- Steering surface of a micro aeroplane, swinging ±25°. The actuator has 0.27 mN m at full throw, so it must stay small and light.
- Datum: the pivot's centre; x aft, z up along the pivot line.
- A yoke, 14.6 tall and centred on the pivot, carries it. The yoke's rear face is at x 5.2, with two jaws 2 apart, 3.8 deep and 6.2 tall behind it.
- Two fixed 1 mm pins stand on the pivot line, their ends at z ±7.55. The rudder mustn't touch them at any angle.
- The fin's rear edge is at x -3.7. Its overhang is at z 16.5 on the pivot line, and rises 8.4 over 22.3 aft.
- The tailplane's ridge is at z -30.
- A spring's foot, about 2 x 1.8, is glued to the left face near x 4, z 15.
- 50,000 a year.

The jaws take a 2 mm sheet, so I die cut it from 2 mm expanded polypropylene, which adds almost no inertia for the small coil to move.

The outline is a slanted four-sided shape with a chord of 22.3 mm. Its front edge lies on the pivot line from z -25.2 to 15.4. That leaves nearly 5 mm over the ridge and 1.1 mm under the fin, and puts foam under the spring's foot.

A notch in the front edge, 5.2 mm deep and 15.3 mm tall, lets the yoke in, and its floor meets the yoke's rear face between the jaws. The notch would pass the ends of the pins by only 0.1 mm, and the pins stand still while the sheet turns. So both front corners of the notch are cut back by 1.2 mm. The outer corners are rounded 0.8 mm.

The model, in CadQuery:

```python
"""Rudder, drawn lying flat: x aft from the pivot line, y up along it (the brief's z), z from the right face at 0 to the left face at 2."""

import cadquery as cq

FIN_T = 2
RUDDER_CHORD = 22.3
RUDDER_LOW = -25.2
RUDDER_HIGH = 15.4
RUDDER_SKEW = 8.4
RUDDER_RELIEF = 1.2  # the corners of its notch are cut back, so that it swings clear of the pivot pins' ends
COIL_D = 8
PIN_L = 3
PIN_Z = COIL_D / 2 + 0.55  # the pivot pins are pressed down to the floors of blind holes
YOKE_BAR = (4.1, 5.2)

notch_y = PIN_Z + PIN_L + 0.1

notch = (
    cq.Workplane("XY")
    .polyline([
        (0, -notch_y - RUDDER_RELIEF),
        (RUDDER_RELIEF, -notch_y),
        (YOKE_BAR[1], -notch_y),
        (YOKE_BAR[1], notch_y),
        (RUDDER_RELIEF, notch_y),
        (0, notch_y + RUDDER_RELIEF),
    ])
    .close()
    .extrude(FIN_T)
)

rudder = (
    cq.Workplane("XY")
    .polyline([
        (0, RUDDER_LOW),
        (RUDDER_CHORD, RUDDER_LOW + RUDDER_SKEW),
        (RUDDER_CHORD, RUDDER_HIGH + RUDDER_SKEW),
        (0, RUDDER_HIGH),
    ])
    .close()
    .extrude(FIN_T)
    .edges("|Z")
    .fillet(0.8)
    .cut(notch)
)

result = rudder
```
